A folding sight clamps on this rail at the back of a foam dart blaster, to MIL-STD-1913. The rail closes the top of the receiver, between cheeks 26 mm apart, and lines up the front rail. Measure from the rear end of the gap between the cheeks and from the axis of a 4.8 mm trigger rod that slides lengthwise through the rail. The receiver's top is 16.5 mm above the rod, and the rail's top must be 25 mm above it. Four 2.9 mm thread-forming screws, two a side, enter 5 mm above the rod at 8.5 and 42 mm. The front rail begins at 62 mm, with a socket 15.2 × 5.7 mm and 10.3 mm deep, centred 10.2 mm above the rod; its slots carry on the pitch from one centred 15 mm behind the datum. A moving carriage passes underneath, 3 mm below the rod's axis. Yearly need: 200.

The piece is a sight rail on top of a block that fills the gap between the receiver's cheeks. It is printed in PLA with the teeth upward, which leaves supports only under the tail and the tenon.

The dovetail is 21.2 mm wide, with slots at 10.01 mm pitch. Their walls are upright and 5.23 mm apart over the full 3 mm depth, as the standard has them. Slots that narrowed from 8.0 mm at the top to 2.4 mm at the floor would take a round 4 mm clamp bolt, but a square 5 mm crossbar would stop 1.6 mm down. The dovetail runs 22 mm back over the receiver's top, which gives the sight more length to sit on.

The block is 26 mm wide and ends 2 mm below the rod's axis, so the carriage clears it by 1 mm. A channel 6 mm wide, open at the bottom, lets the rod slide and be laid in from below. The screw holes are 2.4 mm and 10.2 mm deep from each side, and they pass above the channel. In front a 15 × 5.5 mm tenon, 10 mm long, enters the front rail with 0.1 mm of play all round and keeps the two tops level.

The model, in CadQuery:

```python
"""Rear rail.

x runs forward, and the rear end of the gap between the cheeks is at x = 77; y runs up,
and the trigger rod's axis is at y = 14; z = 0 is the middle plane.
"""

import cadquery as cq

TANG = 13
SCREW_PILOT = 2.4
RECEIVER_TOP, WELL_X = 30.5, 77
RAIL_SCREWS = [(85.5, 19), (119, 19)]
ROD_Y = 14
RAIL_W, RAIL_NECK, RAIL_TOP, SLOT_W, SLOT_DEPTH, SLOT_PITCH = 21.2, 15.6, 39, 5.23, 3, 10.01
RAIL_X = 55
RAIL_SPLIT = 139
SLOT_X = 62
TENON_Y, TENON_W, TENON_H, TENON_L = 24.2, 15, 5.5, 10


def both_sides(half):
    """A section that is symmetric about the middle plane."""
    return half + [(-z, y) for z, y in reversed(half)]


def across(x):
    """The plane of a cross-section at x."""
    return cq.Workplane(cq.Plane(origin=(x, 0, 0), xDir=(0, 0, -1), normal=(1, 0, 0)))


def pilots(centres, face, depth):
    return cq.Workplane("XY", origin=(0, 0, face - depth)).pushPoints(centres).circle(SCREW_PILOT / 2).extrude(depth)


def rail_slots():
    slot = (
        cq.Workplane("XY")
        .polyline(both_sides([(SLOT_W / 2, RAIL_TOP - SLOT_DEPTH), (SLOT_W / 2, RAIL_TOP)]))  # upright walls let a square crossbar down to the floor
        .close()
        .extrude(RAIL_W, both=True)
        .val()
    )
    return (
        cq.Workplane("XY")
        .pushPoints([(SLOT_X + k * SLOT_PITCH, 0) for k in range(24)])
        .eachpoint(lambda loc: slot.moved(loc))
    )


rod_way = (
    across(WELL_X)
    .center(0, ROD_Y - 2.5)
    .rect(6, 11)
    .extrude(RAIL_SPLIT - WELL_X)
    .edges("|X")
    .fillet(2.9)
)

tenon = (
    across(RAIL_SPLIT)
    .center(0, TENON_Y)
    .rect(TENON_W, TENON_H)
    .extrude(TENON_L)
    .edges("|X")
    .fillet(1)
    .faces(">X")
    .edges()
    .chamfer(0.8)
)

dovetail = (
    across(RAIL_X)
    .polyline(both_sides([(RAIL_NECK / 2, RECEIVER_TOP), (RAIL_NECK / 2, 33), (RAIL_W / 2, 35.8), (RAIL_W / 2, 36.3), (7.9, RAIL_TOP)]))
    .close()
    .extrude(RAIL_SPLIT - RAIL_X)
)

rail = (
    cq.Workplane("XY")
    .polyline([(WELL_X, RECEIVER_TOP), (WELL_X, 19), (83, 12), (RAIL_SPLIT, 12), (RAIL_SPLIT, RECEIVER_TOP)])
    .close()
    .extrude(TANG, both=True)
    .edges("|Z and >X and <Y")
    .fillet(4)
    .union(dovetail)
    .union(tenon)
    .cut(rod_way)
    .cut(rail_slots())
)

screws = pilots(RAIL_SCREWS, TANG, 10.2)
result = rail.cut(screws).cut(screws.mirror("XY"))
```
